We need the piece that carries the turn of a reel's drag lever through the side plate to a follower inside. Zero is the lever's underside; plus is outward.

The plate has a 17 mm hole from −1.7 to −0.2. Inside it lies a fixed ring with an 18.8 mm bore, from −1.7 to about −4.9. The follower has a 12.35 mm hub that slides through the middle of your part, and two opposite arms, 4 mm wide, to be turned by. The arms occupy −8.2 to −4.2 at free and −9.9 to −5.9 at full drag; their roots are 13.2 mm across, plus fillets. Rollers on the arms begin 9.3 mm from the axis. A thrust cap can come out as far as −8.2.

Outside, the lever's hub is 9.5 mm thick, but a 26 mm recess in its outer face leaves 6.5 mm round the axle. It must be driven and kept on. A hand on the lever gives up to 4.5 N m; the drag's thrust goes elsewhere. Salt spray, 600 a year.

Only torque passes here, so the axle needn't be hard: 303 stainless, turned, then milled for the flats and the fork.

It is a sleeve with a 12.5 mm bore for the follower's hub. The neck is 16.94 mm and turns in the plate's hole. Inside, it steps out to 18.6 mm, which can't pull through the plate and just turns in the fixed ring. A 4.15 mm slot across this end makes a fork for the arms. The fork is bored to 15.5 mm to clear their roots and ends at −7.9, which is 0.3 mm short of the cap. At full drag it still holds 2 mm of each arm.

Outside, two flats 15 mm apart drive the lever. A circlip groove 6.5 mm up holds it on, so the plate is caught between lever and fork with a little play.

The part in CadQuery (millimetres):

```python
"""Lever axle. Turns in the plate's boss."""

import math

import cadquery as cq

LEVER_X = 86
LEVER_T = 9.5
CLIP_FLOOR = 6.5
CAM_X = 84.3
CAM_D = 27.4
CAM_BORE = 18.8
AXLE_D, AXLE_FLATS, AXLE_BORE, FORK_BORE, FORK_X, FORK_ROOT_X = 17, 15, 12.5, 15.5, 78.1, 82.2
STUD_W = 4


def double_d(diameter, flats, corner, height):
    x, y = math.sqrt(diameter**2 - flats**2) / 2, flats / 2
    return (
        cq.Workplane("XY")
        .moveTo(-x, y)
        .lineTo(x, y)
        .threePointArc((diameter / 2, 0), (x, -y))
        .lineTo(-x, -y)
        .threePointArc((-diameter / 2, 0), (-x, y))
        .close()
        .extrude(height)
        .edges("|Z")
        .fillet(corner)
    )


neck, fork, end = AXLE_D - 0.06, CAM_BORE - 0.2, LEVER_X + LEVER_T - 0.5
corners = [
    (FORK_BORE, FORK_X),
    (fork, FORK_X),
    (fork, CAM_X - 0.1),
    (neck, CAM_X - 0.1),
    (neck, end),
    (AXLE_BORE, end),
    (AXLE_BORE, FORK_ROOT_X),
    (FORK_BORE, FORK_ROOT_X),
]
axle = (
    cq.Workplane("XZ")
    .polyline([(d / 2, x - LEVER_X) for d, x in corners])
    .close()
    .revolve(360, (0, 0, 0), (0, 1, 0))
    .faces(">Z")
    .edges(cq.selectors.RadiusNthSelector(-1))
    .chamfer(0.4)
)

slot = (
    cq.Workplane("XY")
    .box(CAM_D, STUD_W + 0.15, CAM_D, centered=(True, True, False))
    .translate((0, 0, FORK_ROOT_X - LEVER_X - CAM_D))
)
around_flats = (
    cq.Workplane("XY")
    .circle(AXLE_D)
    .extrude(LEVER_T)
    .cut(double_d(AXLE_D, AXLE_FLATS, 2.1, LEVER_T))
    .translate((0, 0, -0.1))
)
# for a circlip DIN 471
groove = (
    cq.Workplane("XY")
    .workplane(offset=CLIP_FLOOR)
    .circle(AXLE_D / 2)
    .circle(16.2 / 2)
    .extrude(1.1)
)

result = axle.cut(slot).cut(around_flats).cut(groove)
```
